- Job: cover and control panel of an orbital shaker, between its drive and its moving tray.
- Datum: bench under the orbit's middle; x right, y rear, z up; mm.
- Base: seam z 24, 260 × 307 (y −203 to 104), corners R22; inner lip 1.4 wide, 2.5 high. 3.5 tapping screws rise at (±114, −183, 43) and (±110, 64, 55). An inlet upstand, 42 wide at the seam, fills the rear wall at x 86 to z 64; its sides lean in 3° each, to 37.8 wide at the top.
- The drive reaches z 65. The 250 square tray circles at 10 radius, underside z 83.
- Four hexagon standoffs, 10 across flats, pass through at (±55, ±55) on that circle; keep 2 clear.
- Front panel: overlay 243 × 66 × 0.3; pane 125 × 29 × 1, 4 above centre; 6 mm shafts at (±84.5, −1.5) under 29 mm knobs.
- Panel board 12 behind, centred on the pane; 2.2 screws at (±70, 11.5), (±101, −11.5) from the pane's centre.
- Mains inside; water and ethanol spills.
- 3,000 yearly.

This cover encloses mains parts and has a shaped panel, so it is an injection moulding in flame-retardant ABS with 3 mm walls and 1° of draft.

The deck lies at z 70, its underside 2 mm over the drive. Each standoff's corners sweep 15.8 mm from the opening's centre. The openings are just over 18 mm in radius, leaving 2.3 mm. Rims 4 mm high keep a puddle out of them, and a rib leads drips past the inlet.

The panel slopes 20° towards the user. Its rounded ridge ends 4 mm under the tray, so a much steeper panel won't fit.

Overlay and pane lie in recesses. A neck 5 mm high round each shaft stands inside the knob, so liquid on the panel runs past.

The board's four bosses are moulded solid along the mould's pull, then drilled square to the panel. The rear notch's sides lean 3° so the mould can shut along them.

The part in FreeCAD (millimetres):

```python
"""Housing."""

import math

import FreeCAD as App
import Part
from FreeCAD import Vector

WIDTH, FRONT, REAR, CORNER = 260, -203, 104, 22
SEAM, DECK, WALL, DRAFT, EDGE_R = 24, 70, 3, 1, 4
SLOPE, PANEL_Y, PANEL_Z = 20, -163.5, 66  # the panel's slope and its middle
RIDGE, DECK_FRONT = 40, -116  # the ridge, measured up the panel, and the foot of the slope behind it
OPENING_D, RIM_D, RIM_H = 36, 41, 4  # rimmed openings in the deck
DAM_Y, DAM_L, DAM_W = 96, 54, 1.8  # a rib on the deck leads spills past the mains inlet
LIP_W, LIP_H, LIP_PLAY = 1.4, 2.5, 0.2  # locating lip at the seam
TOWERS = [(s * x, y, z) for x, y, z in ((114, -183, 43), (110, 64, 55)) for s in (-1, 1)]  # where base and housing are screwed together
BOSS_D = 7
BOSS_H = 12
PILOT = 2.8
PANEL_BOSS_W = 4.4
PANEL_BOSS_L = 7.6
PANEL_PILOT = 1.8
PANEL_PILOT_L = 8.5
OVERLAY_W, OVERLAY_H, OVERLAY_T, OVERLAY_R_TOP, OVERLAY_R_LOW = 243, 66, 0.3, 6, 14
WINDOW_W, WINDOW_H, WINDOW_Y = 119, 23, 4
PANE_W, PANE_H, PANE_T, PANE_R = 125, 29, 1, 1.5  # clear pane under the overlay
KNOB_X, KNOB_Y, LEAN = 84.5, -1.5, SLOPE + 2  # walls on the panel lean more than it slopes, so that they leave the mould
NECK_D = 18
NECK_BORE = 10.4
NECK_H = 5
BOARD_DEPTH = 12
PANEL_HOLES = [(s * x, y) for x, y in ((70, 11.5), (101, -11.5)) for s in (-1, 1)]  # from the board's middle
STANDOFF_PITCH = 110
INLET_X = 86
UPSTAND_W = 42
UPSTAND_TOP = 64
UPSTAND_LEAN = 3
PANEL = App.Placement(Vector(0, PANEL_Y, PANEL_Z), App.Rotation(Vector(1, 0, 0), SLOPE))
BOARD_FACE = PANEL * App.Placement(Vector(0, WINDOW_Y, -BOARD_DEPTH), App.Rotation())
KNOBS = [(-KNOB_X, KNOB_Y), (KNOB_X, KNOB_Y)]
STANDOFFS = [(sx * STANDOFF_PITCH / 2, sy * STANDOFF_PITCH / 2) for sy in (-1, 1) for sx in (-1, 1)]


def rounded_rectangle(width, height, r_low, r_top):
    """A wire around the origin, with one radius for the low corners and one for the top ones."""
    x, y = width / 2, height / 2
    k = 1 - math.sqrt(0.5)
    curves = [
        Part.LineSegment(Vector(-x + r_low, -y, 0), Vector(x - r_low, -y, 0)),
        Part.Arc(Vector(x - r_low, -y, 0), Vector(x - k * r_low, -y + k * r_low, 0), Vector(x, -y + r_low, 0)),
        Part.LineSegment(Vector(x, -y + r_low, 0), Vector(x, y - r_top, 0)),
        Part.Arc(Vector(x, y - r_top, 0), Vector(x - k * r_top, y - k * r_top, 0), Vector(x - r_top, y, 0)),
        Part.LineSegment(Vector(x - r_top, y, 0), Vector(-x + r_top, y, 0)),
        Part.Arc(Vector(-x + r_top, y, 0), Vector(-x + k * r_top, y - k * r_top, 0), Vector(-x, y - r_top, 0)),
        Part.LineSegment(Vector(-x, y - r_top, 0), Vector(-x, -y + r_low, 0)),
        Part.Arc(Vector(-x, -y + r_low, 0), Vector(-x + k * r_low, -y + k * r_low, 0), Vector(-x + r_low, -y, 0)),
    ]
    return Part.Wire([c.toShape() for c in curves])


def slot(length, width):
    """A slot's wire around the origin, along x."""
    r = width / 2
    x = length / 2 - r
    curves = [
        Part.LineSegment(Vector(-x, -r, 0), Vector(x, -r, 0)),
        Part.Arc(Vector(x, -r, 0), Vector(x + r, 0, 0), Vector(x, r, 0)),
        Part.LineSegment(Vector(x, r, 0), Vector(-x, r, 0)),
        Part.Arc(Vector(-x, r, 0), Vector(-x - r, 0, 0), Vector(-x, -r, 0)),
    ]
    return Part.Wire([c.toShape() for c in curves])


def tapered(outline, height, taper):
    """A solid that narrows by the taper over its height; outline(margin) gives its wire, grown by the margin."""
    margin = -abs(height) * math.tan(math.radians(taper))
    return Part.makeLoft([outline(0), outline(margin).translated(Vector(0, 0, height))], True, True)


def tapered_disc(base, radius, height, taper):
    """A round solid that narrows by the taper, up or down from its base."""
    end = radius - abs(height) * math.tan(math.radians(taper))
    return Part.makeCone(radius, end, abs(height), base, Vector(0, 0, math.copysign(1, height)))


def plan(inset):
    """The outline of housing and base at their seam."""
    outline = rounded_rectangle(WIDTH - 2 * inset, REAR - FRONT - 2 * inset, CORNER - inset, CORNER - inset)
    return outline.translated(Vector(0, (FRONT + REAR) / 2, SEAM))


def overlay_outline(margin=0):
    return rounded_rectangle(OVERLAY_W + 2 * margin, OVERLAY_H + 2 * margin, OVERLAY_R_LOW + margin, OVERLAY_R_TOP + margin)


def upward(angle):
    """The unit vector square to a surface that falls to the rear by the angle."""
    return Vector(0, math.sin(math.radians(angle)), math.cos(math.radians(angle)))


def housing_form(inset):
    """The solid form of the housing, or of the room inside it."""
    toe, ridge = (PANEL.multVec(Vector(0, y, 0)) for y in (-2 * RIDGE, RIDGE))
    foot = Vector(0, DECK_FRONT, DECK)
    fall = math.degrees(math.atan2(ridge.z - foot.z, foot.y - ridge.y))
    radius = EDGE_R + 1

    # the roundings of ridge and foot keep their centres, whatever the inset
    ridge_centre = ridge - upward((fall - SLOPE) / 2) * (radius / math.cos(math.radians((fall + SLOPE) / 2)))
    foot_centre = foot + upward(fall / 2) * (radius / math.cos(math.radians(fall / 2)))
    over = [ridge_centre + upward(a) * (radius - inset) for a in (-SLOPE, (fall - SLOPE) / 2, fall)]
    under = [foot_centre - upward(a) * (radius + inset) for a in (fall, fall / 2, 0)]
    rest = Part.makePolygon([
        under[2],
        Vector(0, 2 * REAR, DECK - inset),
        Vector(0, 2 * REAR, 0),
        Vector(0, toe.y, 0),
        toe - upward(-SLOPE) * inset,
        over[0],
    ])
    side = Part.Wire([
        Part.Arc(*over).toShape(),
        Part.LineSegment(over[2], under[0]).toShape(),
        Part.Arc(*under).toShape(),
    ] + rest.Edges)
    profile = Part.Face(side).translated(Vector(-WIDTH, 0, 0)).extrude(Vector(2 * WIDTH, 0, 0))

    form = tapered(lambda m: plan(inset - m), ridge.z - SEAM + 1, DRAFT).common(profile)
    # the upper edges of the walls, without those that run across the top
    edges = [
        e for e in form.Edges
        if e.BoundBox.ZMin > SEAM + 1
        and (abs(e.CenterOfMass.x) > 1 or not FRONT + CORNER < e.CenterOfMass.y < REAR - CORNER)
    ]
    return form.makeFillet(EDGE_R - inset, edges)


def housing_outside():
    """The housing's form with the rims on its deck and the recesses and necks of its panel."""
    rims = [tapered_disc(Vector(x, y, DECK), RIM_D / 2, RIM_H, DRAFT) for x, y in STANDOFFS]
    dam = tapered(lambda m: slot(DAM_L + 2 * m, DAM_W + 2 * m), RIM_H, DRAFT)
    dam.translate(Vector(INLET_X, DAM_Y, DECK))
    outside = housing_form(0).multiFuse(rims + [dam])

    overlay = tapered(lambda m: overlay_outline(0.4 + m), -OVERLAY_T, SLOPE + 5)
    outside = outside.cut(overlay.transformed(PANEL.toMatrix()))

    pane = tapered(
        lambda m: rounded_rectangle(PANE_W + 1.4 + 2 * m, PANE_H + 1.4 + 2 * m, PANE_R + 0.5 + m, PANE_R + 0.5 + m),
        -PANE_T,
        SLOPE + 5,
    )
    pane.translate(Vector(0, WINDOW_Y, -OVERLAY_T))
    outside = outside.cut(pane.transformed(PANEL.toMatrix()))

    necks = [tapered_disc(Vector(x, y, -OVERLAY_T), NECK_D / 2, OVERLAY_T + NECK_H, LEAN) for x, y in KNOBS]
    return outside.multiFuse([n.transformed(PANEL.toMatrix()) for n in necks])


def upstand_notch():
    """The room for the inlet's upstand in the rear wall; its sides lean, as the mould's halves shut along them."""
    def outline(margin):
        x = UPSTAND_W / 2 + LIP_PLAY + margin
        y = 3 * WALL + margin
        return Part.makePolygon([Vector(-x, -y, 0), Vector(x, -y, 0), Vector(x, y, 0), Vector(-x, y, 0), Vector(-x, -y, 0)])

    notch = tapered(outline, UPSTAND_TOP - SEAM + LIP_PLAY, UPSTAND_LEAN)
    return notch.translated(Vector(INLET_X, REAR, SEAM))


drilled = True

housing = housing_outside().cut(housing_form(WALL))

# rebate for the base's lip
housing = housing.cut(tapered(lambda m: plan(WALL - LIP_W - LIP_PLAY - m), LIP_H + LIP_PLAY, DRAFT))

for x, y in STANDOFFS:
    housing = housing.cut(tapered_disc(Vector(x, y, DECK - WALL - 1), OPENING_D / 2 + 0.2, WALL + RIM_H + 2, DRAFT))

housing = housing.cut(upstand_notch())

for x, y, z in TOWERS:
    housing = housing.fuse(Part.makeCone(BOSS_D / 2, BOSS_D / 2 + 0.15, BOSS_H + 2, Vector(x, y, z)))
    housing = housing.cut(Part.makeCone(PILOT / 2 + 0.05, PILOT / 2 - 0.06, BOSS_H, Vector(x, y, z)))

# the board's bosses are moulded solid along the pull, behind the overlay, and drilled square to the panel
above_board = Part.makeBox(WIDTH, 2 * RIDGE, 2 * BOARD_DEPTH, Vector(-WIDTH / 2, -RIDGE, 0))
above_board = above_board.transformed(BOARD_FACE.toMatrix())
for x, y in PANEL_HOLES:
    boss = tapered(lambda m: slot(PANEL_BOSS_L + 2 * m, PANEL_BOSS_W + 2 * m), BOARD_DEPTH + 1, -DRAFT / 2)
    place = App.Placement(BOARD_FACE.multVec(Vector(x, y - 2.2, -2)), App.Rotation(Vector(0, 0, 1), 90))
    housing = housing.fuse(boss.transformed(place.toMatrix()).common(above_board))

if drilled:
    for x, y in PANEL_HOLES:
        pilot = Part.makeCylinder(PANEL_PILOT / 2, PANEL_PILOT_L, Vector(x, y, 0))
        tip = Part.makeCone(PANEL_PILOT / 2, 0, 0.55, Vector(x, y, PANEL_PILOT_L))
        housing = housing.cut(pilot.fuse(tip).transformed(BOARD_FACE.toMatrix()))

for x, y in KNOBS:
    bore = tapered_disc(Vector(x, y, NECK_H), NECK_BORE / 2, -NECK_H - WALL - 0.1, -LEAN)
    housing = housing.cut(bore.transformed(PANEL.toMatrix()))

window = tapered(
    lambda m: rounded_rectangle(WINDOW_W + 1 + 2 * m, WINDOW_H + 1 + 2 * m, 1 + m, 1 + m),
    -WALL - 0.1,
    -LEAN,
)
window.translate(Vector(0, WINDOW_Y, 0))
housing = housing.cut(window.transformed(PANEL.toMatrix()))

result = housing.removeSplitter()
Part.show(result)
```
